- Connects one end of an AAA cell in a toy's remote, and presses on it.
- Datum: middle of the battery bay's length; heights from the top of its roof.
- The contact is held on top of the roof, where a wire is soldered to it about 12.7 mm from the middle.
- Roof: plastic, 1.5 mm thick. A window, 3.2 mm long and 5.1 wide, is centred 23.25 mm from the middle. A peg for the contact, 1.7 mm across, stands on the roof 15.3 mm from the middle.
- Cell: its end lies 22.15 mm from the middle, its axis 7.35 mm below the roof's top. The button end is 3.7 mm across. Cells vary from 43.3 to 44.5 mm.
- End wall of the bay: 25 mm from the middle.
- Above the roof there is 2 mm up to the circuit board.
- The same piece must serve plus and minus ends: 400,000 a year.
- Cells may leak or be left in for months.

One shape for both poles means a plain spring finger, which meets a button or a flat end alike. It is a strip of phosphor bronze, 0.3 mm thick and 4.6 wide, which springs, conducts and solders well. Nickel plating resists corrosion.

The strip runs 11.5 mm along the roof, folds 113° down through the window and leans toward the cell. A second bend of 58° turns the tip away again, to 0.7 mm beyond the end of the longest cell, so the cell slides in over a rounded heel. That heel meets the cell about 0.5 mm above its axis, well inside the button.

A 1.8 mm hole takes a plastic peg that is melted over. Beyond it, 6.6 mm of the foot is free to flex together with the leg. This gives about 2.5 N and 260 MPa for each mm of movement, so the 1.2 mm spread in cell length, shared by two contacts, changes the stress by about 160 MPa.

The shortest cell sets the fold. At 105° the free heel would stand 22.15 mm from the middle, so it would only touch a 44.3 mm cell, and one of 43.3 mm would fall 0.5 mm short at each end. 113° brings the heel 0.9 mm further in, to 21.3 mm. Each contact then presses with about 1 N on the shortest cell, and with 2.5 N at 260 MPa on the longest. The folded end is 2.8 mm long and still passes the 3.2 mm window, before the foot is moved back over its peg.

At this volume a die cuts and bends it.

CAD program (FreeCAD, mm):

```python
"""Cell contact, unloaded.

The origin is the end of the foot, on the roof's top, 11.7 mm from the bay's middle; x points to the end wall, z up."""

import FreeCAD as App
import Part
from FreeCAD import Vector
from math import copysign, cos, radians, sin

CONTACT = dict(t=0.3, radius=0.6, legs=(11.5, 6.2, 2.6), angles=(-113, 58), wide=4.6, hole=1.8, hole_at=3.6)


def polar(r, angle, about):
    return about + Vector(r * cos(radians(angle)), 0, r * sin(radians(angle)))


def pin(at, start, end, d):
    """A short peg, seat or pin hole, without draft."""
    return Part.makeCylinder(d / 2, abs(end - start), Vector(*at, min(start, end)))


def bent_strip(legs, angles, radius, t):
    """Side view of a strip that starts along +x with its underside on z = 0; a positive angle folds up."""
    at, way = Vector(0, 0, t / 2), 0
    low, top = [], []
    for length, angle in zip(legs, (*angles, 0)):
        start, at = at, polar(length, way, at)
        for s, edges in ((-t / 2, low), (t / 2, top)):
            edges.append(Part.LineSegment(polar(s, way + 90, start), polar(s, way + 90, at)).toShape())
        if angle:
            side, r = copysign(90, angle), radius + t / 2
            centre = polar(r, way + side, at)
            for s, edges in ((-t / 2, low), (t / 2, top)):
                points = [polar(r - copysign(1, angle) * s, way - side + a, centre) for a in (0, angle / 2, angle)]
                edges.append(Part.Arc(*points).toShape())
            at = polar(r, way - side + angle, centre)
            way += angle
    tip = Part.LineSegment(polar(-t / 2, way + 90, at), polar(t / 2, way + 90, at)).toShape()
    foot = Part.LineSegment(Vector(0, 0, t), Vector(0, 0, 0)).toShape()
    return Part.Face(Part.Wire(low + [tip] + top[::-1] + [foot]))


profile = bent_strip(CONTACT["legs"], CONTACT["angles"], CONTACT["radius"], CONTACT["t"])
profile.translate(Vector(0, -CONTACT["wide"] / 2, 0))
contact = profile.extrude(Vector(0, CONTACT["wide"], 0))
contact = contact.cut(pin((CONTACT["hole_at"], 0), -0.5, 1, CONTACT["hole"]))

result = contact
Part.show(result)
```
